Two covers of a rooftop drone dock meet at a seam, where their linings, each 518 mm wide inside at the ceiling and 1.3 mm wider 79 mm below it, stop 1 mm short on either side, and this part bridges the gap from within. The right cover is already shut when the left one arrives; over its last 11 mm of travel the left lining also comes down about 9 mm, and it must find its way over the part without catching. Ridges of the landing pad rise to 87 mm below the ceiling at both ends, and loose propeller blades may brush past there while the covers close. Each end wall of both linings carries a sweeper, a strip 6 mm thick that folds such blades in; it begins at the seam, and its top lies 79.9 mm below the ceiling. Expect −20 to +45 °C, damp and daily use, with 3,000 made a year.

The part has to stay flexible in frost and forgive a cover that arrives slightly off, so it is pressed in EPDM. It is an arch that follows the ceiling and both end walls, 6 mm thick at the top and 4 at the legs, and 517.4 mm wide, which leaves 0.3 mm at each side for glue just under the ceiling. The end walls lean outward, so at the legs' ends the gap is 0.9 mm; the soft legs are pressed out against the walls while the glue sets.

Some 10 mm of its depth is glued into the right lining; the rest crosses the seam and reaches 11 mm into the left one. That side tapers by 2 mm all round, so the arriving lining slides over it. The mould parts where the taper begins.

The legs end 79.3 mm below the ceiling, 8 above the pad's ridges and only 0.6 above the right lining's sweepers, so they must not grow longer. Their free side is raked, rising 25 mm over its 13.5 mm of depth, so a blade is passed aside where a square end would hook it. The rake also makes room for the left lining's sweepers, which come down past it as that cover shuts.

The part in FreeCAD (millimetres):

```python
"""Seam lip. Glued into the right liner, which shuts first and opens last; the left one closes over its tapered edge. Its raked ends pass the blades aside.
The middle of the seam is y = 0, and the right liner lies toward +y; z points up, and the liners' ceiling is at z = CEILING, not at 0."""

import math

import FreeCAD as App
import Part
from FreeCAD import Vector

INNER_TOP = 452
LINER_T = 2.5
LINER_X = 259
CEILING = INNER_TOP - LINER_T
LIP_OUT, LIP_KNEE, LIP_IN, LIP_T, LIP_LEG, LIP_END, LIP_RAKE = 12, 1.5, 11, 6, 4, 370.2, 25


def arch(half, bottom, top, radius, y):
    """A closed outline in x and z at the given y, with its two top corners rounded."""
    mid = radius * (1 - math.sqrt(0.5))
    a = Vector(half, y, bottom)
    b = Vector(half, y, top - radius)
    c = Vector(half - radius, y, top)
    d = Vector(radius - half, y, top)
    e = Vector(-half, y, top - radius)
    f = Vector(-half, y, bottom)
    return Part.Wire([
        Part.LineSegment(a, b).toShape(),
        Part.Arc(b, Vector(half - mid, y, top - mid), c).toShape(),
        Part.LineSegment(c, d).toShape(),
        Part.Arc(d, Vector(mid - half, y, top - mid), e).toShape(),
        Part.LineSegment(e, f).toShape(),
        Part.LineSegment(f, a).toShape(),
    ])


x = LINER_X - 0.3
outlines = [
    arch(x - less, LIP_END - 20, CEILING - less, 8 - less, y)
    for y, less in ((LIP_IN, 0), (LIP_KNEE, 0), (-LIP_OUT, 2))
]
lip = Part.makeLoft(outlines, True, True)

opening = Part.Face(arch(x - LIP_LEG, LIP_END - 40, CEILING - LIP_T, 3, -20)).extrude(Vector(0, 40, 0))
lip = lip.cut(opening)

# the ends: level from the knee inward, raked from the knee outward
run = LIP_OUT + LIP_KNEE
ends = Part.Face(Part.makePolygon([
    Vector(-300, 20, LIP_END - 30),
    Vector(-300, 20, LIP_END),
    Vector(-300, LIP_KNEE, LIP_END),
    Vector(-300, LIP_KNEE - 2 * run, LIP_END + 2 * LIP_RAKE),
    Vector(-300, LIP_KNEE - 2 * run, LIP_END - 30),
    Vector(-300, 20, LIP_END - 30),
])).extrude(Vector(600, 0, 0))
lip = lip.cut(ends)

result = lip
Part.show(result)
```
